You're designing the negative plate that lies on top of a wet blotting stack, carries 0.5 A and lets about 4 mL of hydrogen a minute escape upward. Stacks reach 140×160 mm.

Datum: the stack's middle, rear +y. The plate closes the underside of a plastic lid, whose skirt is 256 mm wide and runs from y −138.5 to y 138 at the sides, rising to a shallow point at y 149 on the centreline. M4 screws with 7 mm heads hold it at (±119, ±119) and (0, 144). A self-clinching standoff for the wire needs a 4.2 mm hole at (−62, 138). Two magnets lie on its upper face near the front edge and must act on switches beyond it.

It meets buffer with 20% methanol and is rinsed after use. Yearly need: 1,500.

A negative plate isn't eaten away by the current, so platinum would be wasted here; stainless 316, passivated, stands up to buffer and rinsing. It is also practically non-magnetic, so it hardly disturbs the magnets' field.

The outline matches the skirt, save for 0.5 mm more at the rear, and the lid backs the plate, so 1 mm sheet is enough. Gas leaves through staggered 2.5 mm holes, 5 mm apart in rows 4.5 mm apart, which opens about 22% of the perforated area.

There are 2,760 holes, so they are laid out in patches of 24 that a cluster tool punches at one stroke: 115 strokes in all. The webs between them are 2.5 mm or more, well over the sheet's thickness. The four corner patches are left out, which gives the screw heads plain metal to seat on. The rear margin is plain as well, which suits the fifth screw but is by itself too narrow for the standoff. An M3 self-clinching standoff wants about 6 mm from its centre to any edge; with the plate flush with the skirt and a patch in front of it, it would have 5.6 mm to the plate's rear edge and only 4 mm to the nearest gas hole, with a web of 1.95 mm, so the metal could bulge there and grip it poorly. The patch centred on (−70, 121.5), which lies beyond the stack, is therefore left out too, and the plate's rear edge stands 0.5 mm out from the skirt. That gives 6.1 mm to the edge and 6.5 mm to the nearest gas hole, with the standoff in the place that the brief sets.

CAD program (build123d, mm):

```python
"""Cathode, with its underside at z = 0. The stack's middle is at y = 23 here, so each y is 23 more than in the brief."""

from build123d import *

CATHODE_T = 1
CATHODE_FRONT, CATHODE = -115.5, (128, 161, 172)
CATHODE_HOLE, CATHODE_PITCH, PATCH, PATCH_GRID = 2.5, (5, 4.5), (4, 6), (12, 10)  # staggered holes, in patches
STANDOFF = (-62, 161)
STANDOFF_D = 4.2
REAR_LIP = 0.5  # the plate's rear edge stands out from the skirt, to give the standoff its edge distance
TRAY_Y = 23
NOTCH_PITCH = (238, 238)
M4_CLEAR = 4.5


def grid(pitch, count, y=0):
    return [((i - (count[0] - 1) / 2) * pitch[0], y + (j - (count[1] - 1) / 2) * pitch[1]) for j in range(count[1]) for i in range(count[0])]


def corners(pitch, y=0):
    return grid(pitch, (2, 2), y)


CATHODE_SCREWS = [*corners(NOTCH_PITCH, TRAY_Y), (0, CATHODE[2] - 5)]
PATCH_PITCH = (PATCH[0] * CATHODE_PITCH[0], PATCH[1] * CATHODE_PITCH[1])


def gable_outline(front, sizes, rear_radius=0):
    """A rectangle whose rear edge rises to a shallow point."""
    half, corner, point = sizes
    with BuildSketch() as outline:
        Polygon((-half, front), (half, front), (half, corner), (0, point), (-half, corner), align=None)
        if rear_radius:
            fillet(outline.vertices().group_by(Axis.Y)[1], rear_radius)
            fillet(outline.vertices().group_by(Axis.Y)[0], 3)
    return outline.sketch


def perforated(outline, holes, thickness):
    wires = [Wire.make_circle(d / 2, Plane((x, y, 0))) for d, places in holes for x, y in places]
    return Solid.extrude(Face(outline.face().outer_wire(), wires), (0, 0, thickness))


# The four corner patches stay plain, for the screws
patches = [p for k, p in enumerate(grid(PATCH_PITCH, PATCH_GRID)) if k % PATCH_GRID[0] not in (0, PATCH_GRID[0] - 1) or k // PATCH_GRID[0] not in (0, PATCH_GRID[1] - 1)]
patches.remove((-70, 121.5))  # plain metal in front of the standoff
patch = [(x + (k // PATCH[0] % 2 - 0.5) * CATHODE_PITCH[0] / 2, y) for k, (x, y) in enumerate(grid(CATHODE_PITCH, PATCH))]
holes = [(x + u, TRAY_Y + y + v) for x, y in patches for u, v in patch]

half, corner, point = CATHODE
result = perforated(gable_outline(CATHODE_FRONT, (half, corner + REAR_LIP, point + REAR_LIP)), [(CATHODE_HOLE, holes), (M4_CLEAR, CATHODE_SCREWS), (STANDOFF_D, [STANDOFF])], CATHODE_T)
```
